The last 150 mm of a stacker's fork is a separate piece, and it takes the abuse: it finds the pallet's opening, and sometimes hits a block or lifts a beam by mistake.

Measure from the end of the fork's top plate, toward the tip. That plate is 170 wide and 6 thick, and your part continues it with its top flush. Two steel ribs, 15 thick and with their middles 62.5 to each side of the centre line, run on below your part as far as 65. A sensor behind looks forward under it; its view begins 18 below the fork's top. Pallet blocks stand 20 from the fork's outer side and 37 from its inner side.

Allow for 3 kN upward or downward at the very tip. The fork is weldable structural steel. We need 800 a year.

Past the ribs' ends this piece stands alone, with 3 kN on a lever of 85. The plate is about 151 wide there. At 6 mm, like the fork's top, it would see 280 MPa, with little left for a knock. At 15 mm it sees 255 N m / 5,660 mm³ = 45 MPa, and its underside still stays 3 above the sensor's view.

The outline does the steering. It keeps the full 170 for the first 45, then narrows to 70 at the tip. That gives 50 more room on each side, so the tip may arrive up to 70 off toward the outer block and still enter the opening. Rounds of 40 and 25 at the corners push a block aside instead of biting into it.

It is S355, cut by laser with no bend, tumbled to take off the sharp edges, and welded to the fork's top plate and to both ribs.

The model, in CadQuery:

```python
"""Fork nose."""

import cadquery as cq

FORK_W = 170
NOSE_L = 150
NOSE_T = 15
NOSE_HALF = 35
NOSE_STRAIGHT = 45

nose = (
    cq.Workplane("XY")
    .polyline(
        [
            (FORK_W / 2, 0),
            (FORK_W / 2, NOSE_STRAIGHT),
            (NOSE_HALF, NOSE_L),
            (-NOSE_HALF, NOSE_L),
            (-FORK_W / 2, NOSE_STRAIGHT),
            (-FORK_W / 2, 0),
        ]
    )
    .close()
    .extrude(NOSE_T)
    .edges("|Z")
    .edges(">>Y[1]")
    .fillet(40)
    .edges("|Z and >Y")
    .fillet(25)
)

result = nose
```
